- Each vertical corner of a sheet-metal box is open: the two walls stop 3 mm short of the line where their outer faces would meet. This part closes the gap, guards the edges and clamps both walls to a pillar behind them.
- Taking that line as datum, and the walls' lower edge as zero height, each wall has clearance holes 12 mm from the line at heights 14, 93 and 172 mm. M4 threads in the pillar lie behind them.
- The walls are 200 mm high.
- Bolt heads stand 9 mm outside the wall faces at the foot; on the walls, 45 mm from the corner is free.
- The base is pushed through doorways, so corners get knocked and clothes brush past.
- 20 a year.

The corner needs an angle, and stock angle is the cheapest way to one at this volume. I use 25 × 25 × 3 mm in 6063-T6, sawn to the walls' full 200 mm.

It lies outside the walls, so each leg covers 19 mm of wall. That puts the screw line, 12 mm from the corner, near the middle of the covered width. The strip stands out only 3 mm, well inside the bolt heads at the foot.

Six M4 holes are drilled and countersunk in a jig, three in each leg, 15 mm from the strip's own outer corner. The countersink goes 2.1 mm deep, which leaves 0.9 mm of straight hole under the head and nothing to catch clothes. Tumbling takes the burrs off the sawn ends.

The model, in build123d:

```python
"""Corner strip. The origin is the foot of its outer corner, 3 mm outside the faces of both walls; Z points up."""

from build123d import *

CLEAR = {3: 3.2, 4: 4.8, 5: 5.5, 6: 6.6}
SINK = {4: 9.0, 5: 11.2, 6: 13.5}
SIDE = 400
WALL_H = 200
LOW_ROW, HIGH_ROW = 14, 172
MID_ROW = (LOW_ROW + HIGH_ROW) / 2
CORNER_SCREW = 188
STRIP_LEG, STRIP_T = 25, 3
STRIP_SCREW = SIDE / 2 + STRIP_T - CORNER_SCREW
HANGING = (Align.CENTER, Align.CENTER, Align.MAX)


def angle_section(plane, width, height, wall):
    with BuildSketch(plane) as sketch:
        Polygon((0, 0), (width, 0), (width, wall), (wall, wall), (wall, height), (0, height), align=None)
    return sketch.sketch


def cut_round(d, depth):
    Cylinder(d / 2, depth, align=HANGING, mode=Mode.SUBTRACT)


def cut_sunk(size, depth):
    """A clearance hole with its 90 degree countersink."""
    cut_round(CLEAR[size], depth)
    Cone(0, SINK[size] / 2, SINK[size] / 2, align=HANGING, mode=Mode.SUBTRACT)


def facing(origin, normal):
    return Plane(origin, z_dir=normal).location


STRIP_HOLES = [(at, way) for z in (LOW_ROW, MID_ROW, HIGH_ROW)
               for at, way in (((STRIP_SCREW, 0, z), (0, -1, 0)), ((0, STRIP_SCREW, z), (-1, 0, 0)))]

with BuildPart() as strip:
    extrude(angle_section(Plane.XY, STRIP_LEG, STRIP_LEG, STRIP_T), WALL_H, dir=(0, 0, 1))
    with Locations(*[facing(*hole) for hole in STRIP_HOLES]):
        cut_sunk(4, STRIP_T)

result = strip.part
```
